Two 12 × 24 × 6 ball bearings on a drone motor's shaft need their inner rings held 4 mm apart. Take the lower ring's face as zero. The rings are 15.8 mm outside and the shaft is 11.99 mm. A screw clamps the whole row with 1.9 kN, and everything on the shaft turns at up to 4,440 rpm.

Around the part is a fixed bore of 21 mm, from 0 to 3.4 mm; above that lies a spring washer with a 20 mm bore. When the rotor is pulled for service your part stays behind, loose between the bearings, and the returning shaft, whose nose has a 0.3 mm chamfer, must find its way in blind. Slight damp. Quantity: 1,500 a year.

The awkward moment is service, when nothing but the fixed bore can keep the spacer central. I give it a flange 20.4 mm across and 1 mm thick at mid-height. Loose, it can shift 0.3 mm before it touches. The shaft's chamfer, a 0.3 mm chamfer in the spacer's bore and the fit's own play together catch about 0.65 mm, so the shaft enters. The flange lies between 1.5 and 2.5 mm, clear of the spring washer.

The sleeve is 15 mm outside, so it bears on the inner rings only, and its 12.1 mm bore slides on the shaft. At the chamfered ends 1.9 kN over 50 mm² is 38 MPa, easy for 303 stainless. It is turned from bar, and the second face is ground parallel to the first, since a tilted face would cock the bearings.

CAD program (CadQuery, mm):

```python
"""Spacer."""

import cadquery as cq

LEAD_IN = 0.3
BEARING_BORE = 12
SPACER_H = 4
SHOULDER_BORE = 21
SPACER_FLANGE_D, SPACER_FLANGE_T = SHOULDER_BORE - 0.6, 1  # keeps the loose spacer within 0.3 of the axis
COLLAR_D = 15
SLIP_BORE = BEARING_BORE + 0.1

flange = (
    cq.Workplane("XY")
    .workplane(offset=(SPACER_H - SPACER_FLANGE_T) / 2)
    .circle(SPACER_FLANGE_D / 2)
    .extrude(SPACER_FLANGE_T)
)

spacer = (
    cq.Workplane("XY")
    .circle(COLLAR_D / 2)
    .extrude(SPACER_H)
    .union(flange)
    .faces(">Z")
    .workplane(origin=(0, 0, SPACER_H))
    .hole(SLIP_BORE)
    .edges("%CIRCLE")
    .edges(cq.selectors.RadiusNthSelector(0))
    .chamfer(LEAD_IN)
)

result = spacer
```
